A prosthetic thumb swings and bends at its root, where a gap would pinch skin and let in dirt. This gap needs a flexible cover, 300 a year.

Datum: wrist face on the wrist axis; x to the fingers, y to the little finger, z to the back of the hand.

- Opening in the hand's shells: follows a body from z -30 to -2.5, its edges rounded by 11 mm, its outline made of arcs of 11.5 mm radius about (x, y) = (14.5, -10.5), (20, -26), (28, -29.5), (33.5, -17) and (26.5, -10.5). The shells are 1.5 mm thick and come off for repair.
- The thumb's pivot pin, at x 17, swings from 8 to 76 degrees below level on a radius of 22 mm about an axis along x at y -7, z -15. On that pin the thumb bends 34 degrees.
- Thumb: up to 17 x 21 mm; 16 x 17 mm where the cover may be fixed, 52 to 56 mm beyond the pivot.
- A slack motor lead lies inside.
- The cover must not push the thumb out of its set position.
- Sweat, dust, glue.

The pivot moves 2 x 22 x sin 34° = 25 mm from one position to the other, and the cover has to follow with little force. I choose soft chloroprene, 25 Shore A, only 0.9 mm thick. Unlike silicone it takes ordinary glue, and both ends are bonded.

A rounded bulb fills the opening and leaves room for the root and the lead while the thumb is set at 8 degrees. At 76 degrees the pivot pin stands at z = -15 - 22 x sin 76° = -36, which is 6 mm below the bulb's underside, so the root presses on the rubber there and stretches it. From it a sleeve runs along the thumb. It lies loose over about 30 mm, so the whole length stretches instead of a short ring at the root. Only its last 4 mm fit the thumb closely, and are bonded there.

At the hand a flange, 2.5 mm wide and 0.9 mm thick, tucks under both shells. It hides the edge and gives the glue an area. But the glue also ties the shells to each other and to the thumb: before a shell comes off for repair, the flange must be peeled from it, and afterwards bonded again. A gaiter that tears in this is replaced.

The gaiter is pressed over a core, as it is hollow and wider inside than at its mouths. The cavity parts in three, and the soft rubber is stripped off the core. Its force on the thumb is to be tested, with the thumb set at 76 degrees, where the rubber is stretched most.

The model, in CadQuery:

```python
"""Thumb gaiter. Chloroprene of 25 Shore A. Its flange is tucked and bonded under both shells, its collar is bonded to the thumb.
The hand and the bulb are drawn from the wrist datum; the finished part is then moved to the thumb's own frame:
X along the thumb toward its root, Z away from the palm, the pivot pin along Y at x -4, z 3.5. It is shaped for the thumb at 8 degrees below level."""

import math
import cadquery as cq

DRIVE_Z = -3
SWING_AT = (17, -7, -15)
SWING_START = 8
THUMB_PIVOT_R = 22
THUMB_PIVOT, THUMB_LEAN, THUMB_SHUT_LEAN = (-4, 3.5), 17, 15
THUMB_JOINT = -47.5
THUMB_PAD_AT = -81
THUMB_TIP_ROWS = [(THUMB_PAD_AT, -7.7, 7.7, -10.6, 4.5, (2, 3.2), DRIVE_Z), (-66, -8, 8, -11.2, 4.6, (2.4, 3.4), DRIVE_Z), (THUMB_JOINT, -8.3, 8.3, -13.2, 5, (3.2, 3.7), DRIVE_Z)]
HAND_ROWS = [(0.2, -24, 24, -24, 24, (2, 2), 0), (14, -28.5, 28.5, -25, 24, (2.25, 2.2), 0.5), (32, -33, 33, -24, 24, (2.6, 2.5), 1.5),
             (52, -36, 36, -19, 22.5, (3.1, 2.8), 2), (75, -36, 36, -15, 19.5, (3.6, 3.1), 2)]
HAND_END = 7
SKIN = 1.5
GAITER_CORNERS, GAITER_CORNER_R = [(14.5, -10.5), (20, -26), (28, -29.5), (33.5, -17), (26.5, -10.5)], 11.5  # x, y
GAITER_HEIGHTS, GAITER_EDGE, GAITER_WALL, GAITER_FLANGE, SLEEVE_BOND = (-30, -2.5), 11, 0.9, 2.5, -56
SLEEVE_ROWS = [(-17, 8.8, -13.5, 7.6), (-30, 8.8, -13.5, 6.1), (THUMB_JOINT, 8.6, -13.5, 5.3), (-60, 8.1, -11.9, 4.8)]  # x, half width, z0, z1 inside
THUMB_BED, THUMB_BED_FROM = (-10, 10, -14.9, 14, 6.5), -13


def oblong(x, y0, y1, z0, z1, r):
    """A rectangle with round corners, across X at x."""
    return (
        cq.Workplane("YZ", origin=(x, 0, 0))
        .moveTo(y0 + r, z0)
        .lineTo(y1 - r, z0)
        .tangentArcPoint((y1, z0 + r), relative=False)
        .lineTo(y1, z1 - r)
        .tangentArcPoint((y1 - r, z1), relative=False)
        .lineTo(y0 + r, z1)
        .tangentArcPoint((y0, z1 - r), relative=False)
        .lineTo(y0, z0 + r)
        .tangentArcPoint((y0 + r, z0), relative=False)
        .close()
    )


def block(x0, x1, y0, y1, z0, z1):
    return cq.Workplane("XY", origin=(x0, y0, z0)).box(x1 - x0, y1 - y0, z1 - z0, centered=False)


def placed(part, at):
    return cq.Workplane(obj=part.val().moved(at))


def section(x, y0, y1, z0, z1, n, mid):
    """The outline across X at x: y0 to y1 wide at height mid, z0 to z1 high. n, (above, below): 2 an ellipse, 3 full, 6 nearly square."""
    y, half, edges = (y0 + y1) / 2, (y1 - y0) / 2, []
    for high, power in zip((z1 - mid, z0 - mid), n):
        turns = [k * math.pi / 400 for k in range(401)]
        rise = [abs(math.sin(t)) ** (2 / power) if 0 < k < 400 else 0 for k, t in enumerate(turns)]
        fine = [cq.Vector(x, y + half * math.copysign(abs(math.cos(t)) ** (2 / power), math.cos(t)), mid + high * r) for t, r in zip(turns, rise)]
        run = [0]
        for a, b in zip(fine, fine[1:]):
            run.append(run[-1] + (b - a).Length)
        points, i = [fine[0]], 0
        for k in range(1, 12):
            s = run[-1] * k / 12
            while run[i + 1] <= s:
                i += 1
            points.append(fine[i] + (fine[i + 1] - fine[i]) * ((s - run[i]) / (run[i + 1] - run[i])))
        points.append(fine[-1])
        ways = [cq.Vector(0, 0, way * math.copysign(run[-1] / 12, high)) for way in (1, -1)]
        edges.append(cq.Edge.makeSpline(points, tangents=ways, parameters=list(range(13)), scale=False))
    return cq.Wire.assembleEdges(edges)


def rounded(s, depth):
    """Rows that close the far end s over depth, flat with an edge of that radius."""
    x, y0, y1, z0, z1, n, mid = s
    out = []
    for f in (0.12, 0.2, 0.3, 0.4, 0.5, 0.6, 0.7, 0.8, 0.87, 0.93, 0.97, 0.99, 1):
        edge = depth * (1 - f)
        out.append((x - depth * (1 - math.sqrt(1 - f * f)), y0 + edge, y1 - edge, z0 + edge, z1 - edge, n, mid))
    return out[::-1]


def even(rows):
    """Rows at even steps, on curves that pass through the given ones and never overshoot them: a loft through uneven sections bulges."""
    flat = [(*r[:5], *r[5], r[6]) for r in rows]
    steps = [math.hypot(b[0] - a[0], max(abs(v - u) for u, v in zip(a[1:5], b[1:5]))) for a, b in zip(flat, flat[1:])]
    rates = [[(v - u) / h for u, v in zip(a, b)] for a, b, h in zip(flat, flat[1:], steps)]
    slopes = [rates[0], *([2 * p * q / (p + q) if p * q > 0 else 0 for p, q in zip(a, b)] for a, b in zip(rates, rates[1:])), rates[-1]]
    out, count = [], min(max(round(sum(steps) / 15), 20), 40)
    for i in range(count):
        s, k = i * sum(steps) / (count - 1), 0
        while k < len(steps) - 1 and s > steps[k]:
            s, k = s - steps[k], k + 1
        t, h = s / steps[k], steps[k]
        r = [(1 + 2 * t) * (1 - t) ** 2 * a + t * (1 - t) ** 2 * h * p + t * t * (3 - 2 * t) * b + t * t * (t - 1) * h * q for a, b, p, q in zip(flat[k], flat[k + 1], slopes[k], slopes[k + 1])]
        out.append((*r[:5], (r[5], r[6]), r[7]))
    return out


def laid(rows, wall, end, past):
    if wall:
        slope = lambda k, i: (rows[min(k + 1, len(rows) - 1)][i] - rows[max(k - 1, 0)][i]) / (rows[min(k + 1, len(rows) - 1)][0] - rows[max(k - 1, 0)][0])
        inner = [(r[0], *(r[i] + wall * math.hypot(1, slope(k, i)) * (1 if i % 2 else -1) for i in range(1, 5)), *r[5:]) for k, r in enumerate(rows)]
        rows = [(inner[0][0] - past, *inner[0][1:]), *inner[1:]]
    if end:
        last = (rows[-1][0] - wall, *rows[-1][1:])
        rows = rows[:-1] + rounded(last, max(end - wall, 1))
    return even(rows)


def body(rows, wall=0.0, end=None, past=1.0):
    """A smooth solid along X through rows (x, y0, y1, z0, z1, n, mid).
    end: the edge radius that closes the far end inside the last x; None cuts it square.
    With wall: the room inside, which runs past the open start."""
    return cq.Workplane(obj=cq.Solid.makeLoft([section(*r) for r in laid(rows, wall, end, past)]))


def hinged(at, angle=0):
    return cq.Location((at[0], 0, at[1]), (0, 1, 0), angle)


SWING = cq.Location(SWING_AT, (1, 0, 0), 90 + SWING_START)
THUMB, THUMB_SHUT = [
    SWING * hinged((0, THUMB_PIVOT_R), -lean) * cq.Location((0, 0, 0), (0, 0, 1), 180) * hinged(THUMB_PIVOT).inverse
    for lean in (THUMB_LEAN, THUMB_SHUT_LEAN)
]


def hand_body(depth):
    """The surface that lies so deep under the outside of the palm."""
    return body(HAND_ROWS, depth, end=HAND_END)


def gaiter_body(depth=0.0):
    """The bulb round the thumb's root."""
    low, high = GAITER_HEIGHTS
    return (
        cq.Workplane("XY", origin=(0, 0, low + depth))
        .polyline(GAITER_CORNERS)
        .close()
        .offset2D(GAITER_CORNER_R - depth)
        .extrude(high - low - 2 * depth)
        .faces("|Z")
        .edges()
        .fillet(GAITER_EDGE - depth)
    )


def thumb_bed(more=0.0):
    """The hollow in the palm in which the thumb lies beside the index finger."""
    y0, y1, z0, z1, r = THUMB_BED
    bed = oblong(THUMB_BED_FROM, y0 - more, y1 + more, z0 - more, z1 + more, r + more).extrude(-80 - THUMB_BED_FROM)
    return placed(bed, THUMB_SHUT)


def palm_body(depth):
    return hand_body(depth).cut(thumb_bed(depth))


def gaiter_sleeve(more=0.0):
    """Lies loose round the thumb, so that the whole length stretches."""
    sections = [oblong(x, -half - more, half + more, z0 - more, z1 + more, 5.3 + more).val() for x, half, z0, z1 in SLEEVE_ROWS]
    return cq.Workplane(obj=cq.Solid.makeLoft(sections, True))


def gaiter_outside():
    flange = gaiter_body(-GAITER_FLANGE).intersect(palm_body(SKIN)).intersect(block(SKIN, 60, -50, 20, -40, 10))
    return gaiter_body().union(placed(gaiter_sleeve(GAITER_WALL), THUMB)).union(flange)


def gaiter_rooms():
    """The inside of the hand, of the bulb and of the sleeve, and the thumb's tip in the collar."""
    sleeve = gaiter_sleeve().intersect(block(SLEEVE_BOND, 0, -20, 20, -20, 20))
    return [palm_body(SKIN + GAITER_WALL), gaiter_body(GAITER_WALL), placed(sleeve, THUMB), placed(body(THUMB_TIP_ROWS), THUMB)]


gaiter = gaiter_outside()
for room in gaiter_rooms():
    gaiter = gaiter.cut(room)

result = placed(gaiter, THUMB.inverse)
```
